Part: the upper of two parallel links that raise a monitor arm's display. It joins the elbow to the front knuckle and covers the lower link and the gas spring, which is 22 mm across.

Datum: the rear pivot, x along the link. The front pivot is at 228 mm. At each pivot an 8 mm pin passes through pads 33.6 mm apart. The link takes two bronze bushes per pin, 10 mm outside and 5.5 mm long, including a flange of 15 × 1 mm. A disc spring, 12.5 mm across, presses on each outer bearing face; those faces must be 45 mm apart.

The lower link's pivots lie 28 mm below. It is 41.6 mm wide, and its top is 10 mm above its own pivots. The two links must stop each other at 37 degrees up and down. The elbow rises 13.5 mm above the rear pivot, reaches 10 mm ahead of it and leaves a radius of 29 mm round it.

Pull: 2.5 kN. 30,000 a year.

A cover and a tension member in one is a channel, open below, die-cast in A380 and powder coated. It is 49.6 mm wide and 39 mm high. Its walls are about 3 mm thick, thinning toward the rim, and its roof is 2.5 mm. That leaves about 0.8 mm on each side of the lower link.

The stops come free with the casting. At 37 degrees the links close to 28 × cos 37° = 22.4 mm between pivot lines. Ribs inside the walls therefore end 12.4 mm below the pivots, where they land on the lower link's top, at both ends of the lift.

Inside, bosses are milled to 36 mm apart for the bush flanges, which leaves 0.2 mm per side at the pads. Outside, 13.5 mm spot faces 45 mm apart seat the disc springs. The rear end is rounded to R28 round the pivot. The roof starts 12 mm ahead of it, clear of the elbow, and is 4.5 mm thick there.

The model, in CadQuery:

```python
"""Upper link."""

from math import cos, radians, sqrt
import cadquery as cq

LIFT = 37
PIVOT_GAP = 28
LINK_L = 228
HORN_R = 28
PAD = 16.8
SEAT_DEPTH = 8.5
END_PLAY, BUSH_D, BUSH_L = 0.2, 10, 4.5
UPPER_TOP, UPPER_CREASE, UPPER_RIM, UPPER_HALF = 14.5, -12.5, -24.5, 24.8
LOWER_TOP = 10
WEB = 2.5
END_WEB = 4.5
SPOT_D = 13.5
STOP_X, STOP_W = 18, 25  # the lift's stop ribs, from the pivots
SIDES = (1, -1)


def both(half):
    """A symmetric outline from its right half."""
    return [*half, *[(-x, y) for x, y in reversed(half)]]


def down(x, y, z):
    """A workplane that faces down."""
    return cq.Workplane(cq.Plane(origin=(x, y, z), xDir=(1, 0, 0), normal=(0, 0, -1)))


def rib(x, y, w, bottom):
    """A drafted rib with round corners, from above the top down to its bottom."""
    outline = cq.Sketch().rect(w, 10).vertices().fillet(1)
    return down(x, y, UPPER_TOP + 1).placeSketch(outline).extrude(UPPER_TOP + 1 - bottom, taper=1)


UPPER_SECTION = both([(UPPER_HALF - 1.4, UPPER_RIM), (UPPER_HALF, UPPER_CREASE), (UPPER_HALF - 0.6, UPPER_TOP)])
UPPER_FACE = PAD + END_PLAY + 1


def upper_room():
    inner, roof = UPPER_HALF - 2.9, UPPER_TOP - WEB
    stop = LOWER_TOP - PIVOT_GAP * cos(radians(LIFT))  # the ribs meet the lower link at both ends of the lift
    room = (
        cq.Workplane("YZ")
        .polyline(both([(inner, UPPER_RIM), (inner - 0.9, roof)]))
        .close()
        .extrude(300, both=True)
        .edges("|X and >Z")
        .fillet(1)
    )
    for x, way in ((12, -1), (LINK_L + 7, 1)):  # the top ends short of the horns
        room = room.union(
            cq.Workplane("XY", origin=(x + way * 25, 0, roof - 1.5))
            .rect(50, 2 * (inner - 0.95))
            .extrude(WEB + 2, taper=1.5)
        )
    for s in SIDES:
        for x, rib_x in ((0, STOP_X), (LINK_L, LINK_L - STOP_X)):
            room = room.cut(rib(x, s * (UPPER_FACE + 4.2), 18, -9))
            room = room.cut(rib(rib_x, s * (UPPER_FACE + 5.1), STOP_W, stop))
    return room.cut(down(19.5, 0, UPPER_TOP).rect(14, 2 * inner).extrude(END_WEB, taper=10))


def upper_side():
    return (
        cq.Workplane("XZ")
        .moveTo(-sqrt(HORN_R**2 - UPPER_TOP**2), UPPER_TOP)
        .threePointArc((-HORN_R, 0), (-sqrt(HORN_R**2 - UPPER_RIM**2), UPPER_RIM))
        .lineTo(LINK_L + 1, UPPER_RIM)
        .lineTo(LINK_L + 21, UPPER_TOP)
        .close()
        .extrude(UPPER_HALF, both=True)
        .edges("|Y and >Z")
        .fillet(6)
    )


def upper_link_casting():
    section = (
        cq.Workplane("YZ")
        .polyline(UPPER_SECTION)
        .close()
        .extrude(300, both=True)
        .edges("|X and >Z")
        .fillet(2.5)
    )
    return upper_side().intersect(section).cut(upper_room())


link = upper_link_casting()
for x in (0, LINK_L):
    link = link.cut(down(x, 0, SEAT_DEPTH).rect(30, 2 * UPPER_FACE).extrude(40))
    link = link.cut(cq.Workplane("XZ", origin=(x, 0, 0)).circle(BUSH_D / 2).extrude(UPPER_HALF, both=True))
    for s in SIDES:
        link = link.cut(
            cq.Workplane("XZ", origin=(x, s * (UPPER_FACE + BUSH_L), 0)).circle(SPOT_D / 2).extrude(-s * 5)
        )

result = link
```
